- Closes the rear bay of a benchtop laboratory instrument and carries its connections. It must come off for service.
- Datum: x from the centre, positive to the right seen from the front; z from the bench.
- The side walls are 454 mm apart, with holes for M4 at z 130, 12 mm ahead of the floor pan's rear lip.
- The pan's lips end at z 36. The rear lip has M4 threads at x −170, 0 and 170, z 26.
- The deck's underside is at z 257.5. Its rear edge turns down to z 247, 3 mm behind the lip, and is lined inside with foam 2 mm thick from z 248 to 254. The deck's stiffener has lips along the side walls, down to z 232.5.
- Mains inlet: cut-out 28 × 48 at (−175, 90). Fan: 60 mm, holes 50 square, at (−60, 170); it also needs an air inlet.
- Sockets: nine-pin at (45, 70), posts 25 apart; fifteen-pin at (45, 100), posts 33.3 apart.
- Six M10 unions: x 125, 160, 195; z 60, 100. M4 earth stud: (−205, 66).
- Drips run off the deck. 300 a year.

Getting the panel in under the deck's turned-down edge decides its shape. The top stands at z 256, 9 mm above that edge, so water from the deck falls outside it. But it falls only 1.5 to 3 mm from the panel's face. Left alone, it would pass the air slots and land on the two sockets and the mains inlet, whose switch stands up to 5 mm out. So a gutter crosses the face above the slots. Its underside falls from z 220 at x 75, beyond the sockets, to z 205 at x −220, where it empties clear of the inlet and the earth stud. It is stock aluminium channel, 10 × 10 × 1.5 mm, with its sawn ends filed smooth. The channel reaches 10 mm out from the face, well past the line of drips. Its back leg is bonded on last, with neutral-cure silicone, and a bead along the top of that leg leads in the water that runs down the face. To come off, the panel drops 10 mm and then moves back. The side returns therefore start at z 50: after the drop they are still 4 mm above the pan's lips.

I use 1.5 mm 5052-H32 sheet, laser-cut and bent. Every opening is then cut in one program, and 300 a year needs no press tool. The two returns stiffen the sides and take pressed-in M4 nuts for the screws through the side walls. Three plain holes meet the pan's threads.

The fan blows through seven slots, 4 mm high at 7 mm pitch. Seven more, 60 mm wide, let air in 100 mm to its left in the datum's sense. Union holes are 10.2 mm. Exposed cut edges are broken by 0.2 mm, since hands hold this panel during service.

CAD program (build123d, mm):

```python
"""Rear panel."""

import math
from collections import defaultdict
from build123d import *

UP = (0, 0, 1)
DOWN = (0, 0, -1)
RIGHT = (1, 0, 0)
BACK = (0, 1, 0)
FRONT = (0, -1, 0)
SIDES = (-1, 1)


def sites(way, *points):
    """Places for holes and their screws: on the face, looking out of it."""
    return [Location(Plane(origin=p, z_dir=way)) for p in points]


def deeper(places, depth):
    return [p * Pos(0, 0, -depth) for p in places]


def behind(places, grip):
    """The same holes on the far face of the work."""
    return [p * Pos(0, 0, -grip) * Rot(180, 0, 0) for p in places]


def on(frame, places):
    return [frame * p for p in places]


CLEAR = {2.5: 2.9, 3: 3.4, 4: 4.5, 6: 6.6}
CLINCH = {3: 4.2, 4: 5.4}
WIDTH = 457
FOOT = 12
SHEET = 1.5
EDGE_BREAK = 0.2  # on the panels that are too large for the tumbler
SIDE = WIDTH / 2
INNER = SIDE - SHEET
FLOOR = FOOT + SHEET
BEND = 2 * SHEET
PAN_LIP = 36
REAR_Y = 237
WALL_LIP = 22
EAVE = 12
PANEL_TOP = 256
CHANNEL, CHANNEL_T = 10, 1.5  # the gutter: stock aluminium channel, as deep as it is high
CHANNEL_X, CHANNEL_Z = (-220, 75), (205, 220)  # its underside, from the low end to the high one


def both_sides(*spots):
    return [s for k in SIDES for s in sites((k, 0, 0), *[(k * SIDE, y, z) for y, z in spots])]


REAR_SIDE_SCREWS = both_sides((REAR_Y - 12, 130))
REAR_FACE = REAR_Y + SHEET
REAR_SCREWS = sites(BACK, *[(x, REAR_FACE, 26) for x in (-170, 0, 170)])
INLET, FAN = Pos(-175, REAR_FACE, 90), Pos(-60, REAR_Y, 170)
SERIAL, LINK = Pos(45, REAR_FACE, 70), Pos(45, REAR_FACE, 100)  # DE-9 to the computer, DA-15 to the concentrator
D_SUB = {9: 25, 15: 33.3}  # pins: pitch of the jack posts
JACK_POSTS = {pins: sites(BACK, *[(k * pitch / 2, 0, 0) for k in SIDES]) for pins, pitch in D_SUB.items()}
SCREW_LOCKS = [f * s for f, pins in ((SERIAL, 9), (LINK, 15)) for s in JACK_POSTS[pins]]
INLET_CUTOUT = (28, 48)
FAN_HOLES = sites(BACK, *[(i * 25, 0, j * 25) for i in SIDES for j in SIDES])
UNIONS = sites(BACK, *[(x, REAR_FACE, z) for z in (100, 60) for x in (125, 160, 195)])
EARTH, PANEL_EARTH, SHELL_EARTH = (-190, 190), (-205, 66), (170, 80)
EARTH_STUDS = [Pos(*EARTH, FOOT), Location(Plane((PANEL_EARTH[0], REAR_FACE, PANEL_EARTH[1]), DOWN, FRONT)), Location(Plane((-SIDE, *SHELL_EARTH), DOWN, RIGHT))]


def outline(*corners):
    """A sketch through corners (u, v) or (u, v, radius)."""
    area = sum(a[0] * b[1] - b[0] * a[1] for a, b in zip(corners, corners[1:] + corners[:1]))
    with BuildSketch() as shape:
        Polygon(*[c[:2] for c in (corners if area > 0 else corners[::-1])], align=None)
        for u, v, radius in (c for c in corners if len(c) == 3):
            fillet(shape.vertices().sort_by_distance((u, v, 0))[0], radius)
    return shape.sketch


def rectangle(us, vs, *radius):
    return outline((us[0], vs[0], *radius), (us[1], vs[0], *radius), (us[1], vs[1], *radius), (us[0], vs[1], *radius))


def strip(points, t, radius=None):
    """The section of a sheet bent square: one skin runs through the points, and the metal lies on its left."""
    radius, points = radius or t, [Vector(p) for p in points]
    ways = [(b - a).normalized() for a, b in zip(points, points[1:])]
    lefts = [Vector(-w.Y, w.X) * t for w in ways]
    near, far = [tuple(points[0])[:2]], [tuple(points[0] + lefts[0])[:2]]
    for k, p in enumerate(points[1:-1]):
        outside = ways[k].cross(ways[k + 1]).Z > 0
        near.append((p.X, p.Y, radius + t * outside))
        far.append((*tuple(p + lefts[k] + lefts[k + 1])[:2], radius + t * (not outside)))
    return outline(*near, tuple(points[-1])[:2], tuple(points[-1] + lefts[-1])[:2], *far[::-1])


def prism(axis, sketch, start, end, mode=Mode.ADD):
    """Extrudes a sketch drawn in (y, z), (x, z) or (x, y) along the third axis."""
    plane, way = {"x": (Plane.YZ.offset(start), RIGHT), "y": (Plane.XZ.offset(-start), BACK), "z": (Plane.XY.offset(start), UP)}[axis]
    extrude(plane * sketch, amount=end - start, dir=way, mode=mode)


def slab(xs, ys, zs, mode=Mode.ADD):
    with Locations((min(xs), min(ys), min(zs))):
        Box(*(abs(b - a) for a, b in (xs, ys, zs)), align=Align.MIN, mode=mode)


def span(size, middle=0):
    return (middle - size / 2, middle + size / 2)


def drill(places, d, depth, point=False):
    with Locations(*places):
        Cylinder(d / 2, depth, align=(Align.CENTER, Align.CENTER, Align.MAX), mode=Mode.SUBTRACT)
    if point:
        with Locations(*behind(places, depth)):
            Cone(d / 2, 0, d / 2 / math.tan(math.radians(70)), align=(Align.CENTER, Align.CENTER, Align.MIN), mode=Mode.SUBTRACT)


def window(place, size, *radius, depth=SHEET):
    """A cut-out in a wall that faces front or back."""
    x, y, z = place.position
    prism("y", rectangle(span(size[0], x), span(size[1], z), *radius), y - depth, y + depth, Mode.SUBTRACT)


def break_edges(panel, width):
    """Chamfers a panel's cut edges on both skins, along its outline and round its vents and openings, but not behind a corner seam or a bezel."""
    if not width:
        return
    meeting = defaultdict(list)
    for face in panel.faces():
        for edge in face.edges():
            meeting[edge].append(face)
    skins = [f for f in panel.faces() if 2 * f.area / f.outer_wire().length > SHEET]
    mouths = [e for f in skins for w in f.inner_wires() if len(w.edges()) > 4 for e in w.edges()]
    burrs = []
    for edge in (e for f in skins for e in f.outer_wire().edges().filter_by(GeomType.LINE) if e.length > 10):
        corner = edge @ 0
        one, other = (f.normal_at(corner) for f in meeting[edge])
        in_seam = panel.is_inside(edge @ 0.5 + (one + other) / 2)
        if one.get_angle(other) > 45 and not in_seam:
            burrs.append(Solid.extrude(Face(Wire.make_polygon([corner, corner - one * width, corner - other * width])), edge @ 1 - corner))
    if mouths:
        chamfer(mouths, width)
    add(burrs, mode=Mode.SUBTRACT)


edge = EDGE_BREAK

with BuildPart() as panel:
    prism("z", strip([(INNER, REAR_Y - WALL_LIP), (INNER, REAR_FACE), (-INNER, REAR_FACE), (-INNER, REAR_Y - WALL_LIP)], SHEET), PAN_LIP + EAVE + 2, 228)  # room to drop from under the eave
    slab(span(2 * (INNER - BEND)), (REAR_Y, REAR_FACE), (FLOOR, PANEL_TOP))
    drill(REAR_SIDE_SCREWS, CLINCH[4], 2 * SHEET)
    drill(REAR_SCREWS + deeper(on(FAN, FAN_HOLES), -SHEET), CLEAR[4], SHEET)
    drill(SCREW_LOCKS, 3.1, SHEET)
    drill(UNIONS, 10.2, SHEET)
    drill(behind(EARTH_STUDS[1:2], 0), 4, SHEET)
    window(INLET, INLET_CUTOUT)
    for socket, pins in ((SERIAL, 9), (LINK, 15)):
        window(socket, (D_SUB[pins] - 6, 11), 2)
    for k in range(-3, 4):
        window(FAN * Pos(0, 0, 7 * k), (52 if abs(k) < 3 else 34, 4), 1.5)
        window(FAN * Pos(-100, 0, 7 * k), (60, 4), 1.5)
    break_edges(panel.part, edge)

    # The gutter, bonded on last with silicone, leads the deck's drips past the sockets and the mains inlet
    (low_x, high_x), (low_z, high_z) = CHANNEL_X, CHANNEL_Z
    sloping = lambda bottom, top: outline((low_x, low_z + bottom), (high_x, high_z + bottom), (high_x, high_z + top), (low_x, low_z + top))
    prism("y", sloping(0, CHANNEL), REAR_FACE, REAR_FACE + CHANNEL)
    prism("y", sloping(CHANNEL_T, CHANNEL + 1), REAR_FACE + CHANNEL_T, REAR_FACE + CHANNEL - CHANNEL_T, Mode.SUBTRACT)

result = panel.part
```
